Design the contact that carries 1.5 A from an RJ45 plug's blade to a circuit board, through 750 matings. With sizes from the socket's face and from the axis through the middle of that face, 1 mm above the middle of the plug opening, the plug enters rearward and its blade lifts the contact by 0.3 to 0.75 mm about 7.7 mm in, where it needs about 1 N or more; the free end rests in a 0.56 mm wide guide slot between 8.5 and 9.55 mm, on a floor 0.54 mm above the axis. The other end passes straight through a moulded block from 9.6 mm and a 0.85 mm hole, 4.15 mm above the axis, in a board lying between 11.2 and 12.8 mm, and is soldered behind it. Neighbouring contacts stand at 1.02 mm pitch, the room begins 1.2 mm behind the face and ends 6.9 mm above the axis, and 4,000,000 are needed a year.

A blade that lifts the contact by up to 0.75 mm needs a long spring in a short room, so the contact doubles back. From its tail it climbs at 45°, runs forward 6.4 mm above the axis, turns in a hairpin 1.8 mm behind the face and slopes rearward, at 26° when free and at 23° at rest in its slot. The plug slides beneath this slope.

It is phosphor bronze in spring temper, 0.46 mm thick, made in a progressive die. Inside bend radii are 0.92 mm, twice the thickness. The width is 0.46 mm, but 0.62 mm round the hairpin, where it bends most. That still leaves 0.40 mm to a neighbour of the same width.

I estimate 1.05 to 2.2 N, with 3° of preload. Made with a free slope of 23°, its tip just touching the slot's floor, the contact would give only 1.05 x 0.3 / (0.3 + 6 x tan 3°), about 0.5 N, at the smallest lift, half of what it needs. So the program draws it free, with its slope turned down about the hairpin to 26°, which puts the free tip 0.4 mm lower, for the slot's floor to lift back. The highest stress is 2.2 x 6 / (0.62 x 0.46² / 6), about 600 MPa, against a proof stress of 700 MPa. Selective gold over nickel protects the wiping area. The tail stands 0.8 mm out of the board for soldering.

The part in CadQuery (millimetres):

```python
"""Odd spring contact."""

from math import radians, tan
import cadquery as cq

FACE_H = 16.0
BODY_L = 17.6
PITCH = 1.02
BOARD_T = 1.6
BOARD_Y = 11.2
BOARD_BACK = BOARD_Y + BOARD_T
TAIL_OUT = 0.8
SPRING_T, SPRING_W, HAIRPIN_W, HAIRPIN_END, BEND_R = 0.46, 0.46, 0.62, 4.4, 0.92
SPRING_TIP, SPRING_ANGLE = (9.03, 0.37), 26  # free; 23 degrees at rest on the slot's floor, 13 to 19 with a plug in
# y of the hairpin, z of its top, y where it falls, z of the tail, degrees of preload (drawn: the free slope is steeper by these than at rest in its slot)
ODD_SPRING = (1.8, 6.4, 6.6, 4.15, 3.0)


def spring_corners(nose, top, fall, tail):
    """A spring contact's middle line (y, z), from its solder tail round the hairpin to its tip."""
    arm = SPRING_TIP[1] + (SPRING_TIP[0] - nose) * tan(radians(SPRING_ANGLE))
    return [(BOARD_BACK + TAIL_OUT, tail), (fall + top - tail, tail), (fall, top), (nose, top), (nose, arm), SPRING_TIP]


form = ODD_SPRING

corners = spring_corners(*form[:4])
path = cq.Wire.makePolygon([cq.Vector(0, y, z) for y, z in corners])
path = path.fillet(BEND_R + SPRING_T / 2)

contact = (
    cq.Workplane("XZ", origin=(0, corners[0][0], corners[0][1]))
    .rect(HAIRPIN_W, SPRING_T)
    .sweep(path)
)
sides = (
    cq.Workplane("XZ", origin=(0, HAIRPIN_END, 0))
    .rarray((PITCH + SPRING_W) / 2, 1, 2, 1)
    .rect((PITCH - SPRING_W) / 2, FACE_H)
    .extrude(-BODY_L)
)

result = contact.cut(sides)
```
